A sonar kit travels in a hard case, 920 x 350 mm inside with 18 mm corner radii, on soft packing built up of 20 mm layers. This sheet is one of them, the second from the top, and 40 are needed a year. From the case centre, x along it: an electronics tube, 70 mm in diameter and 425 mm long, lies along x with its centre at (22.5, 63) and its underside level with this sheet's underside. Its lower connectors stand out up to 37 mm at the left end, between y = 38 and 95. A grease syringe 31 mm in diameter lies along y at x = 349, from y = -3 to 121, its underside 9.5 mm above the sheet's underside. Two sonar modules, 72 mm wide, rest on top of the sheet at y = -74: one 500 mm long at x = -53 (1.7 kg), one 100 mm long at x = 262.

Everything here is a straight cut through one sheet, so I laser-cut it from 20 mm foam and let the sheet below form the pocket floors. The outline is 922 x 352 mm, 1 mm over the case all round, so the sheet presses in and stays put.

The tube's pocket is 439 x 70 mm, which leaves 7 mm free at each end. A second opening, from y = 37 to 96, runs 60 mm past the tube's left end, so the connectors hang free and carry no weight while the case lies flat. On end it's different: the tube can slide 7 mm, and in an opening of only 39 mm the longest connector would meet foam after 39 − 37 = 2 mm, so with the left end down the connectors could take the tube's weight. That's why the opening runs 60 mm. Its length alone won't do, because hardly any foam is left to stop the tube: at the sheet's upper edge the tube spans y = 31 to 95, and only the 6 mm below y = 37 meets foam. So a 6 mm acetal plate, 139 mm long and 36 mm high, must stand in the 7 mm gap at that end, with cut-outs for the connectors that are open at the top. At 36 mm it stays below the tube's upper connector, which comes down to about 39 mm above this sheet's underside. The gap is widened for it and runs from y = -3 to 136, 40 mm past the opening on each side. The plate is a new piece, which I ask the lead engineer to add to the kit, and I ask the designer of the sheet above for the same two cuts. Until both are there, the tube has no proper stop at this end. And as long as the opening in the sheet above runs only 39 mm, the connectors, which reach up into it, can still take the tube's weight there. The tube weighs about 2.2 kg, so the plate presses on the foam of the two sheets with 22 N / (2 × 0.04 × 0.036 m²), about 8 kPa, and 60 − 37 − 1 = 22 mm stays clear in case the foam gives. The syringe's pocket is 29 mm wide, narrower than the barrel. The barrel therefore wedges at the sheet's upper edge and doesn't drop to the floor.

Under the modules I cut nothing. The long one then presses with only 17 N / (0.5 × 0.072 m²), about 0.5 kPa, and the foam won't take a set from that.

The part in build123d (millimetres):

```python
"""Foam middle layer."""

from build123d import *

CASE_L = 920
CASE_W = 350
CASE_R = 18
LAYER_T = 20
FOAM_OVER = 1  # cut this much larger than the case, all round
SYRINGE_X = 349
SYRINGE_Y = -3
SYRINGE_POCKET = (29, 134)
HOUSING_X, HOUSING_Y = 22.5, 63
TUBE_D = 70
TUBE_L = 410
CAP_FLANGE = 7.5


def deep_pockets():
    left, right = HOUSING_X - TUBE_L / 2 - CAP_FLANGE, HOUSING_X + TUBE_L / 2 + CAP_FLANGE
    y, (w, length) = HOUSING_Y, SYRINGE_POCKET
    return [(left - 7, right + 7, y - TUBE_D / 2, y + TUBE_D / 2), (left - 60, left, y - 26, y + 33),
            (left - 7, left, y - 66, y + 73),  # for the plate that stops the tube, 40 past the connectors' opening on each side
            (SYRINGE_X - w / 2, SYRINGE_X + w / 2, SYRINGE_Y - 1, SYRINGE_Y - 1 + length)]


thickness = LAYER_T
pockets = deep_pockets()

with BuildPart() as layer:
    with BuildSketch():
        RectangleRounded(CASE_L + 2 * FOAM_OVER, CASE_W + 2 * FOAM_OVER, CASE_R + FOAM_OVER)
        for x0, x1, y0, y1 in pockets:
            with Locations(((x0 + x1) / 2, (y0 + y1) / 2)):
                Rectangle(x1 - x0, y1 - y0, mode=Mode.SUBTRACT)
    extrude(amount=thickness)

result = layer.part
```
